Rotor shaft of a servo motor, 4,000 rpm. Distances run back from the drive-end shoulder.

- Drive end: 19 k6, 40 mm forward, with a square shoulder; key 6 by 6 by 28 mm centred 17 mm forward; M6 centre thread
- Seal for a 20 mm shaft, from 3 to 10 mm
- Bearing 20 by 14 mm, from 13 to 27 mm, k6, held by a 1.2 mm circlip; it goes on from the front
- Rotor core, bore 24.02 mm, from 78 to 128 mm, with a tongue 4.9 mm wide reaching in to 11.2 mm radius; a disc 4 mm thick, bore 24 mm, at each end
- Bearing 17 by 12 mm, from 160 to 172 mm, k6
- Feedback hub: taper 1:10, 15 mm at 180 mm, drawn on by an M6 screw; the shaft must end before 202 mm
- 500 N across, 20 mm forward; 10 N m peak
- 8,000 a year

Everything slides on from one end or the other, so the diameters step down both ways from a 29 mm collar. The collar stops the front disc and core.

The worst bending is at the front bearing, 40 mm behind the load: 500 × 0.04 = 20 N m, or 25 MPa at 20 mm. Even trebled at the sharp circlip groove, that suits C45, whose seal track can be hardened.

The track is 19.96 mm, so the bearing slips over it to its 20.01 mm seat. A relief groove, 18.6 mm across, lets the wheel grind the drive end up to the square shoulder. The core seat is 24.06 mm, a press fit of 0.04 mm. A 5 mm groove takes the core's tongue and runs out at the rear, so the sheets can slide on.

The shaft is turned against the tailstock, keyway and groove are milled, and the seats are ground last. Both ends have tapped centres.

CAD program (CadQuery, mm):

```python
"""Shaft, built along z: the drive-end shoulder lies at z = 0 and the drive end points to +z, so places behind the shoulder are negative.

Names that end in _X are places along the shaft.
"""

import math
import cadquery as cq

LEAD_IN = 0.5
END_D, END_LENGTH = 19, 40
TRACK_D = 19.96  # the seal's track, 20 f7, ends in the square shoulder; the bearing slips over it
RELIEF_D, RELIEF_W = 18.6, 2  # grinding relief at the shoulder
KEY_W, KEY_LENGTH, KEY_X, KEYWAY_DEPTH = 6, 28, 17, 3.5  # DIN 6885 A
KEYWAY_W, KEYWAY_LENGTH = KEY_W - 0.03, KEY_LENGTH + 0.2  # P9
FRONT_BEARING = (20, 47, 14, 28.6)  # 6204, sealed and greased: bore, outside, width, inner ring
REAR_BEARING = (17, 40, 12, 24.4)  # 6203
FRONT_SHOULDER_X, REAR_SHOULDER_X = -27, -160
FRONT_BEARING_X = FRONT_SHOULDER_X + FRONT_BEARING[2]
REAR_BEARING_X = REAR_SHOULDER_X - REAR_BEARING[2]
JOURNAL_FIT = 0.01
CLIP_GROOVE_D, CLIP_GROOVE_W, CLIP_T = 19, 1.3, 1.2  # DIN 471
BODY_D, COLLAR_D, COLLAR_W, CORE_SEAT_D, TAIL_D, SHOULDER_R = 25, 29, 5, 24.06, 22, 0.5
TAPER_D, TAPER_X, SHAFT_REAR_X, TAPER = 15, -180, -199, 0.1  # 1:10
TAPER_END_D = TAPER_D - TAPER * (TAPER_X - SHAFT_REAR_X)
JOURNAL_END_X = REAR_BEARING_X - 2
CENTRE_THREAD, CENTRE_TAP, CENTRE_DRILL, CENTRE_SINK = 6, 16, 20, 8  # after DIN 332 D, with a smaller cone
SHEET, SHEETS, STACK_FRONT_X = 0.5, 100, -78
STACK = SHEET * SHEETS
STACK_REAR_X = STACK_FRONT_X - STACK
CORE_GROOVE_W, CORE_GROOVE_R = 5, 11.1  # a tongue in each sheet clocks it and backs up the fit, with 32 MPa at peak torque
DISC_T = 4


def slope(degrees):
    return math.tan(math.radians(degrees))


def turned(*corners):
    """A closed outline of radii and heights, revolved about z."""
    return cq.Workplane("XZ").polyline(corners).close().revolve(360, (0, 0, 0), (0, 1, 0))


def tapped(d, pitch, depth, drill_depth):
    """What a blind tapped hole takes away, down from z = 0."""
    core = (d - pitch) / 2
    return turned((0, 0), (d / 2, 0), (d / 2, -depth), (core, -depth), (core, -drill_depth), (0, -drill_depth - core * slope(31)))


KEYWAY = cq.Plane(origin=(0, END_D / 2 - KEYWAY_DEPTH, KEY_X), xDir=(0, 0, 1), normal=(0, 1, 0))
CORE_GROOVE_LENGTH = STACK + 10  # between the cutter's centres; it runs out at the rear
CORE_GROOVE = cq.Plane(origin=(0, CORE_GROOVE_R, STACK_FRONT_X - CORE_GROOVE_LENGTH / 2), xDir=(0, 0, 1), normal=(0, 1, 0))
COLLAR_X, CORE_SEAT_END_X = STACK_FRONT_X + DISC_T, STACK_REAR_X - DISC_T - 1
CLIP_X = FRONT_BEARING_X + CLIP_T - CLIP_GROOVE_W  # the groove's rear flank

end, front, rear = (d + JOURNAL_FIT for d in (END_D, FRONT_BEARING[0], REAR_BEARING[0]))

# diameters and places of the corners, from the drive end to the rear
steps = [
    (END_D - 2, END_LENGTH), (end, END_LENGTH - 1), (end, 0), (TRACK_D, 0),
    (TRACK_D, CLIP_X + CLIP_GROOVE_W), (front, CLIP_X), (front, FRONT_SHOULDER_X),
    (BODY_D, FRONT_SHOULDER_X), (BODY_D, COLLAR_X + COLLAR_W + 2), (COLLAR_D, COLLAR_X + COLLAR_W),
    (COLLAR_D, COLLAR_X), (CORE_SEAT_D, COLLAR_X), (CORE_SEAT_D, CORE_SEAT_END_X),
    (TAIL_D, CORE_SEAT_END_X - 4), (TAIL_D, REAR_SHOULDER_X),
    (rear, REAR_SHOULDER_X), (rear, JOURNAL_END_X), (TAPER_D, JOURNAL_END_X - 3), (TAPER_D, TAPER_X),
    (TAPER_END_D + TAPER * LEAD_IN, SHAFT_REAR_X + LEAD_IN), (TAPER_END_D - 2 * LEAD_IN, SHAFT_REAR_X),
]
shaft = turned((0, END_LENGTH), *[(d / 2, x) for d, x in steps], (0, SHAFT_REAR_X))

# radii at the foot of the shoulders
shoulders = [(front, FRONT_SHOULDER_X), (CORE_SEAT_D, COLLAR_X), (rear, REAR_SHOULDER_X)]
shaft = (
    shaft.edges("%CIRCLE")
    .filter(lambda e: any(abs(e.radius() - d / 2) < 1e-3 and abs(e.Center().z - x) < 1e-3 for d, x in shoulders))
    .fillet(SHOULDER_R)
)

for start, root, width in ((0, RELIEF_D, RELIEF_W), (CLIP_X, CLIP_GROOVE_D, CLIP_GROOVE_W)):
    shaft = shaft.cut(cq.Workplane("XY", origin=(0, 0, start)).circle(BODY_D / 2).circle(root / 2).extrude(width))

shaft = shaft.cut(cq.Workplane(KEYWAY).slot2D(KEYWAY_LENGTH, KEYWAY_W).extrude(KEY_W))
shaft = shaft.cut(cq.Workplane(CORE_GROOVE).slot2D(CORE_GROOVE_LENGTH + CORE_GROOVE_W, CORE_GROOVE_W).extrude(2))

# a tapped centre in each end
centre = tapped(CENTRE_THREAD, 1, CENTRE_TAP, CENTRE_DRILL).union(
    turned((0, 0), (CENTRE_SINK / 2, 0), (0, -CENTRE_SINK / 2 / slope(30)))
)
shaft = shaft.cut(centre.translate((0, 0, END_LENGTH)))
shaft = shaft.cut(centre.mirror("XY").translate((0, 0, SHAFT_REAR_X)))

result = shaft
```
